Tilting this plate between 0 and 17.5° sets a pump's stroke: nine bronze slippers with 20 mm soles glide on its face, out to a radius of 41.5 mm, and push with 23 kN in all. With the face as datum, it swings in two lined shells of 36 mm radius, 11 mm wide and centred 34 mm to either side, about an axis 10 mm in front of the face and 3 mm above its centre; a 21 mm shaft with a 26 mm spline passes through, and its axis crosses the plate's own 10.5 mm in front of the face. A bronze ball guide, 41 mm across and centred on that crossing, dips through the face into the hole. A rod with a 10 mm ball pushes with up to 8.7 kN at 48.5 mm above the centre, level with the face, and a domed spring seat, which slides 40 mm above the shaft's axis, bears on the back 40 mm above the centre at no tilt and 26.5 mm above it at full tilt. Stops in the housing meet the back too: two at no tilt, 35 mm above the centre and 18.5 mm to either side, and one at full tilt, 40 mm below the centre. The yearly number is 1,500, running in oil.

A plate with two half-round journals would waste much metal if cut from solid, so it is sand-cast in GJS-600, milled, nitrided and lapped on the face.

The face reaches about 46 mm below its centre and 42 mm to the sides, so the soles stay on it, with about 0.6 mm to spare at the corners beside the journals. An arm 20 mm wide carries the rod's socket, a hemisphere sunk in the face whose edge stays 2 mm clear of the slippers. The plate is 13.5 mm thick, and its flat back also meets the spring seat and the stops.

The journals are up to 14 mm wide with 0.03 mm taken off their radius for the oil film. Inside them, rims of 37.6 mm radius run between the shells with 0.5 mm of play on each side and keep the plate central.

At full tilt the shaft's axis passes the back 7.6 mm off centre. The hole is therefore 38 mm wide, with a second cut offset 4 mm on that side. The ball guide is 35.2 mm across in the plane of the face, so the hole clears it by 1.4 mm all round.

The model, in FreeCAD:

```python
"""Cradle.

The origin is where the shaft's axis crosses the plate's own, 10.53 mm in front of the face.
Z points out of the face, Y toward the arm. CRADLE and SWASH_AXIS are places in the pump, at full tilt.
"""

import math

import FreeCAD as App
import Part
from FreeCAD import Vector

X = Vector(1, 0, 0)
Z = Vector(0, 0, 1)
FILM = 0.03  # oil film of a running fit
STOCK, DRAFT = 2.5, 2  # the casting is parted at its face
SWASH = 17.5
PIVOT_Z = 58
SLIPPER_H = 10.5
CRADLE = App.Placement(Vector(0, 0, PIVOT_Z), App.Rotation(X, SWASH))
CRADLE_R, CRADLE_BACK, CRADLE_HOLE, ARM_Y, ARM_W = 46, -24, 38, 56, 20
OFFSET = 3  # of the swash axis above the shaft: the pistons' thrust returns the cradle to stroke against its friction
SWASH_AXIS = Vector(0, OFFSET, PIVOT_Z + OFFSET * math.tan(math.radians(SWASH / 2)))
JOURNAL_AXIS = CRADLE.inverse().multVec(SWASH_AXIS)
JOURNAL_R, JOURNAL_X, RIM_R, RIM_X = 36, (28, 42), 37.6, 25  # the rims run between the shells
KNUCKLE_D, ROD_SOCKET = 10, Vector(0, 48.5, -SLIPPER_H)


def journal(r, length):
    return Part.makeCylinder(r, length, JOURNAL_AXIS - X * (length / 2), X)


def rectangle(x0, x1, y, z, inset=0):
    x0, x1, y = x0 + inset, x1 - inset, y - inset
    return Part.makePolygon([
        Vector(x0, -y, z), Vector(x1, -y, z), Vector(x1, y, z), Vector(x0, y, z), Vector(x0, -y, z),
    ])


def slot(z, inset=0):
    r = ARM_W / 2 - inset
    y0, y1 = ARM_W / 2, ARM_Y - ARM_W / 2
    return Part.Wire([
        Part.makeLine(Vector(r, y0, z), Vector(r, y1, z)),
        Part.Arc(Vector(r, y1, z), Vector(0, y1 + r, z), Vector(-r, y1, z)).toShape(),
        Part.makeLine(Vector(-r, y1, z), Vector(-r, y0, z)),
        Part.Arc(Vector(-r, y0, z), Vector(0, y0 - r, z), Vector(r, y0, z)).toShape(),
    ])


def drafted(outline, top, bottom, draft):
    inset = (top - bottom) * math.tan(math.radians(draft))
    return Part.makeLoft([outline(top), outline(bottom, inset)], True, True)


FACE_Z = -SLIPPER_H - FILM


def cradle_casting():
    top = FACE_Z + STOCK
    back = CRADLE_BACK - STOCK
    x0, x1 = RIM_X - STOCK, JOURNAL_X[1]
    walls = [
        drafted(lambda z, inset=0: rectangle(a, b, CRADLE_R, z, inset), top, -JOURNAL_R - STOCK - 2, DRAFT)
        for a, b in ((x0, x1), (-x1, -x0))
    ]
    casting = walls[0].fuse(walls[1]).common(journal(RIM_R + 1.6, 2 * CRADLE_R))
    x = JOURNAL_X[0] + 2
    plate = drafted(lambda z, inset=0: rectangle(-x, x, ARM_Y, z, inset), top, back, DRAFT)
    casting = casting.fuse(plate).removeSplitter()
    casting = casting.common(Part.makeCone(CRADLE_R - 1.2, CRADLE_R, 35, Vector(0, 0, top - 35)))
    arm = drafted(slot, top, back, 2 * DRAFT)
    return casting.fuse(arm).removeSplitter()


SHAFT_RELIEF = Vector(0, -4, CRADLE_BACK + 9)

cradle = cradle_casting()
cradle = cradle.cut(Part.makeBox(200, 200, 20, Vector(-100, -100, FACE_Z)))

# two journals with their rims, and the plate between them
turning = journal(JOURNAL_R - FILM, 2 * CRADLE_R).fuse(journal(RIM_R, 2 * JOURNAL_X[0]))
turning = turning.cut(
    Part.makeBox(2 * RIM_X, 3 * ARM_Y, 3 * JOURNAL_R, Vector(-RIM_X, -1.5 * ARM_Y, -1.5 * JOURNAL_R))
)
turning = turning.fuse(
    Part.makeBox(2 * RIM_X, 3 * ARM_Y, -2 * CRADLE_BACK, Vector(-RIM_X, -1.5 * ARM_Y, CRADLE_BACK))
).removeSplitter()
cradle = cradle.common(turning)

cradle = cradle.cut(Part.makeCylinder(CRADLE_HOLE / 2, 100, Vector(0, 0, -50)))
cradle = cradle.cut(Part.makeCylinder(CRADLE_HOLE / 2, 20, SHAFT_RELIEF, -Z))
cradle = cradle.cut(Part.makeSphere(KNUCKLE_D / 2, ROD_SOCKET))

result = cradle.removeSplitter()
Part.show(result)
```
